A drone's flat frame has two plates, 35 mm apart. This part closes the straight middle of one end against dirt and splashes, and joins the plates there.

Measure along the end from its middle, and inwards from the plates' outer edge.

- M3 screws come through the top plate at 0 and ±48 mm, and through the bottom plate at ±48 mm. All lie 8 mm inwards.
- The neighbouring walls start at ±59.15 mm, and their outer faces are flush with the plates' edge.
- People lift the 25 kg aircraft by its two ends, so 123 N pushes up under this one.
- The screws are undone for service.
- It works outdoors, in sun and light rain.
- 100 are needed a year.

The wall has to hold two plates apart and give screws a lasting thread from both sides. At 100 a year I sinter it in PA12, which puts skin and screw bosses in one piece without a tool.

The skin is 1.6 mm thick and 35 mm high. Over its length the lifting load gives 123 / (117.7 x 1.6) = 0.65 MPa, so stiffness and handling decide the thickness, not strength. The length of 117.7 mm leaves 0.3 mm at each joint.

Three 8 mm bosses stand at 0 and ±48 mm. Each has a 4 mm hole right through, which leaves 2 mm of nylon round it and takes a heat-set M3 insert wherever a screw enters: three above and two below. The bosses stand 2.4 mm clear of the skin, and a rib 4 mm wide ties each one to it over the full height.

The part in build123d (millimetres):

```python
"""End wall. The origin is the middle of the whole frame, halfway between the plates; the wall's outer face lies at x = 249, y runs along the end and z up."""

import math
from build123d import *

SUB, KEEP = Mode.SUBTRACT, Mode.INTERSECT


def both(points):
    """The points and their mirror images in the XZ plane."""
    return [(x, side * y) for x, y in points for side in (1, -1)]


FRAME_X, FRAME_Y, FRAME_CUT = 249, 149, 50  # half length, half width, cut corners
WALL_H = 35
WALL_T = 1.6
SEAM_X = 136
SEAM_Y = 59
SEAM_GAP = 0.15
RIM_IN, RIM_PITCH, END_PITCH, BOSS_D = 8, 39, 48, 8  # screws round the rim
RIM_X, RIM_Y = FRAME_X - RIM_IN, FRAME_Y - RIM_IN
RIM_TOP = both([(k * RIM_PITCH, RIM_Y) for k in range(-5, 6)]) + [(s * RIM_X, k * END_PITCH) for s in (1, -1) for k in range(-2, 3)]


def xy(z=0):
    return Plane.XY.offset(z)


def outline(plane, *loops):
    """Polygons; a third number rounds that corner."""
    with BuildSketch(plane) as sketch:
        for loop in loops:
            with BuildLine():
                FilletPolyline(*[p[:2] for p in loop], radius=[p[2] if len(p) > 2 else 0 for p in loop], close=True)
            make_face()
    return sketch.sketch


def circles(plane, points, d):
    with BuildSketch(plane) as sketch:
        with Locations(*points):
            Circle(d / 2)
    return sketch.sketch


def pads(plane, points, w, h, r=0):
    with BuildSketch(plane) as sketch:
        with Locations(*points):
            if r >= min(w, h) / 2:
                SlotOverall(max(w, h), min(w, h), rotation=90 * (h > w))
            else:
                RectangleRounded(w, h, r) if r else Rectangle(w, h)
    return sketch.sketch


def mirrored(half):
    """A loop that is symmetric about the sketch's y axis."""
    return half + [(-p[0], *p[1:]) for p in half[::-1] if p[0]]


def frame_outline(inset=0):
    x, y, cut = FRAME_X - inset, FRAME_Y - inset, FRAME_CUT - inset * (2 - math.sqrt(2))
    return mirrored([(x - cut, -y), (x, cut - y), (x, y - cut), (x - cut, y)])


x0 = SEAM_X
x1 = FRAME_X + 1
y0 = -SEAM_Y
y1 = SEAM_Y

bosses = [(x, y) for x, y in RIM_TOP if x0 < x < x1 and y0 < y < y1]
roots = [(x, math.copysign(FRAME_Y - 3, y)) if abs(y) == RIM_Y else (math.copysign(FRAME_X - 3, x), y) for x, y in bosses]
with BuildPart() as part:
    extrude(outline(xy(), frame_outline()), WALL_H / 2, both=True)
    extrude(outline(xy(), frame_outline(WALL_T)), WALL_H / 2, both=True, mode=SUB)
    extrude(pads(xy(), [((x0 + x1) / 2, (y0 + y1) / 2)], x1 - x0 - 2 * SEAM_GAP, y1 - y0 - 2 * SEAM_GAP), WALL_H, both=True, mode=KEEP)
    extrude(circles(xy(), bosses, BOSS_D), WALL_H / 2, both=True)
    extrude(pads(xy(), roots, 4, 4), WALL_H / 2, both=True)
    extrude(circles(xy(), bosses, 4), WALL_H / 2, both=True, mode=SUB)

result = part.part
```
